Three of these pins locate the floating stem of a robot collision sensor; each one's ball rests in a V-groove.
- Measured from the flat seat on the stem, outward: ball centre at 2.4 mm. The groove's two flanks, 90° to each other and hardened to 60 HRC, each lie 2.75 mm from that centre.
- Inward: a 3 mm H6 hole square to the seat, its mouth chamfered 0.3 mm. The pin may reach 3.85 mm in before it shows in a hollow behind.
- In a crash one ball can carry the whole 457 N, across the pin, on both flanks; when all three share the load, each slides up one flank.
- It must never work loose, or let the stem's position shift by wear.
- Grease is present.
- Three per sensor, 3,000 a year.

A ball that slides under load on a 60 HRC flank has to be as hard and truly round. I turn the pin from 100Cr6, harden it through to 60 HRC, and grind ball and shank.

The flank distance fixes the ball at 5.5 mm. A 4 mm collar, 0.5 mm long, joins it to the shank and sets its position against the seat. The ball's outer end is cut flat 2.15 mm from its centre.

The shank is 3.010 to 3.014 mm, so it is 0.004 to 0.014 mm tight in the H6 hole, and 3.8 mm long, just short of the hollow. Its chamfered end starts the press.

The hole grips the shank from 0.3 mm below the seat, under its chamfer. With all the load on one ball, bending there is 457 N × 2.7 mm / 2.69 mm³ = 459 MPa. The corner and the press fit add to that, so one pin needs an overload test.

CAD program (FreeCAD, mm):

```python
"""Ball pin."""

import math
import FreeCAD as App
import Part
from FreeCAD import Vector

EDGE = 0.3
BALL_SEAT = 8.3
BALL_D = 5.5
BALL_R = 10.7
BALL_FLAT = 2.15
COLLAR_D, SHANK_D, SHANK_L = 4, 3, 3.8
SHANK_PRESS = 0.014
BALL_OUT = BALL_R - BALL_SEAT
COLLAR_L = BALL_OUT - math.sqrt(BALL_D**2 - COLLAR_D**2) / 2
BALL_FLAT_R = math.sqrt(BALL_D**2 / 4 - BALL_FLAT**2)

shank = (SHANK_D + SHANK_PRESS) / 2
outline = Part.makePolygon([
    Vector(BALL_FLAT_R, 0, BALL_OUT + BALL_FLAT),
    Vector(0, 0, BALL_OUT + BALL_FLAT),
    Vector(0, 0, -SHANK_L),
    Vector(shank - EDGE, 0, -SHANK_L),
    Vector(shank, 0, EDGE - SHANK_L),
    Vector(shank, 0, 0),
    Vector(COLLAR_D / 2, 0, 0),
    Vector(COLLAR_D / 2, 0, COLLAR_L),
])
ball = Part.Arc(
    Vector(COLLAR_D / 2, 0, COLLAR_L),
    Vector(BALL_D / 2, 0, BALL_OUT),
    Vector(BALL_FLAT_R, 0, BALL_OUT + BALL_FLAT),
).toShape()
profile = Part.Face(Part.Wire(outline.Edges + [ball]))
pin = profile.revolve(Vector(0, 0, 0), Vector(0, 0, 1), 360)

result = pin
Part.show(result)
```
